A delivery robot has four round panel fittings, three cable sockets and one push button, that must stand upright on a flat sheet. One bracket design should serve all four places, so 1,200 a year.

Call the mounting sheet's face z = 0 and the bracket's front face x = 0. Each fitting has a 16 mm threaded body, with its axis square to the front face at z = 23 mm, and a flange or nut up to 21 mm across its corners.

The sheet has two holes for M4 screws, 45 mm behind the front face and 20 mm apart. In two places the sheet ends 27 mm behind the front face, and a 52 mm cup is clamped on that face. The screws are driven from the far side of the sheet, and nobody can hold a nut on the bracket's side.

People push plugs in and pull them out with up to 60 N. The rooms are dry.

An angle with one bend meets every interface, and it is the same piece in all four places.

The load is 60 N at 23 mm above the foot. In 2 mm sheet, 36 mm wide, that gives at most 60 × 23 / ((36 − 10.8) × 2² / 6) = 82 MPa through the two nut holes, which DC01 steel carries easily. The steel is zinc plated against rust.

The front face is 40 mm high with a 16.2 mm hole, so about 9 mm of sheet remains above the hole, and the flange stays clear of the bend's 2 mm inner radius. The foot is 54 mm long. It reaches back past the edge of the sheet to the screws, and 9 mm beyond them.

Because no spanner gets in, the foot has two 5.4 mm holes for self-clinching M4 nuts. The flat blank is laser cut with all its holes, then bent once.

The part in CadQuery (millimetres):

```python
"""Socket bracket. Carries a side port or a socket in the deck; its foot lies on z = 0, its face on x = 0."""

import cadquery as cq

SHEET = 2
CLINCH = {3: 4.2, 4: 5.4, 5: 6.4}  # holes for self-clinching nuts and standoffs
UPPER_Z = 228
PORT_Z = 205
BRACKET_W, BRACKET_FOOT, BRACKET_H, BRACKET_HOLE_Z, BRACKET_SCREWS = 36, 54, 40, UPPER_Z - PORT_Z, (45, 20)
PANEL_HOLE = 16.2  # GX16 sockets and 16 mm buttons

BRACKET_HOLES = [(-BRACKET_SCREWS[0], y * BRACKET_SCREWS[1] / 2) for y in (-1, 1)]


def folded(t, radius=0):
    """The bent sheet of the bracket; the inner radius is one thickness, unless given."""
    radius = radius or t
    return (
        cq.Workplane("XZ")
        .polyline([(-BRACKET_FOOT, 0), (0, 0), (0, BRACKET_H), (-t, BRACKET_H), (-t, t), (-BRACKET_FOOT, t)])
        .close()
        .extrude(BRACKET_W / 2, both=True)
        .edges("|Y")
        .edges(cq.selectors.NearestToPointSelector((0, 0, 0)))
        .fillet(radius + t)
        .edges("|Y")
        .edges(cq.selectors.NearestToPointSelector((-t, 0, t)))
        .fillet(radius)
    )


bracket = (
    folded(SHEET)
    .copyWorkplane(cq.Workplane("YZ"))
    .moveTo(0, BRACKET_HOLE_Z)
    .circle(PANEL_HOLE / 2)
    .cutThruAll()
    .copyWorkplane(cq.Workplane("XY"))
    .pushPoints(BRACKET_HOLES)
    .circle(CLINCH[4] / 2)
    .cutThruAll()
)

result = bracket
```
